- Needed: 14,400 a year, one for each slot of a motor's stator.
- Job: insulate the copper coils from the iron and protect the wire from the punched edges.
- Datum: stator axis, slot centred on x. The slot lies between two parallel-sided teeth, 4.5 mm wide and 15° apart. Its bottom is flat at x = 50, with 0.5 mm corners.
- Length to cover: 54 mm, which is the iron and a 1 mm insulating plate at each end.
- Toward the bore, a closing strip 5 mm wide lies between radius 41.14 and 41.39. Coils start at radius 41.4.
- The wire is laid through the open side by a needle, after the liner is in.
- 36 V supply; winding up to 120 °C.

At 36 V the danger is less the voltage than a wire rubbed through on a sheet edge. The liner is therefore a tough film: polyester faced with aramid paper, class F, 0.15 mm thick. Around the slot that takes about 4 mm² of its 68 mm², so little copper is lost.

- It is a plain U that covers both tooth sides and the slot bottom, with its open side toward the bore for the needle.
- The legs end at radius 41.5, just behind the closing strip, so the strip can slide in freely.
- It is 54 mm long, flush with the outer faces of both end plates, and so reaches past the iron's end edges.
- Folded hot over a form, it takes the slot's 0.5 mm corners and lies 0.02 mm off the iron.

The blank is a rectangle, cut on a steel-rule die.

CAD program (OpenSCAD, mm):

```openscad
// Slot liner. Insulating film folded to a U; it is drawn about the stator's axis.

$fn = 96;

SHEET_T = 0.5;  // self-bonding sheet, baked in a fixture; sheets are added or left out to hold the stack within 0.25
SHEETS = 104;
STACK_L = SHEET_T * SHEETS;
SLOTS = 24;
TOOTH_W = 4.5;
SLOT_CORNER = 0.5;
TIP_R = 40.9;  // back of the tooth tips
SLOT_R = 50;   // the slots' bottom
SLOT_PITCH = 360 / SLOTS;
END_PLATE_T = 1;
CORE_L = STACK_L + 2 * END_PLATE_T;
LINER_T = 0.15;
LINER_PLAY = 0.02;
LINER_FROM = 41.5;

// One side of a slot that lies along x, inset from the iron: the corner behind the tip, the bottom corner.
function slot_side(inset = 0) =
    let (half = SLOT_PITCH / 2,
         tip = TIP_R + inset,
         flank = TOOTH_W / 2 + inset,
         bottom = SLOT_R - inset)
    [[tip * cos(half) + flank * sin(half), tip * sin(half) - flank * cos(half)],
     [bottom, bottom * tan(half) - flank / cos(half)]];

// The room between two teeth, as if they had no tips.
module slot_gap(inset = 0, corner = SLOT_CORNER) {
    side = slot_side(inset);
    end = side[1];
    start = 2 * side[0] - end;
    offset(r = corner) offset(delta = -corner)
        polygon([[start.x, -start.y], [end.x, -end.y], end, start]);
}

module liner() {
    linear_extrude(CORE_L)
        difference() {
            slot_gap(LINER_PLAY, SLOT_CORNER);
            slot_gap(LINER_PLAY + LINER_T, SLOT_CORNER - LINER_T);
            circle(LINER_FROM, $fn = 360);
        }
}

liner();
```
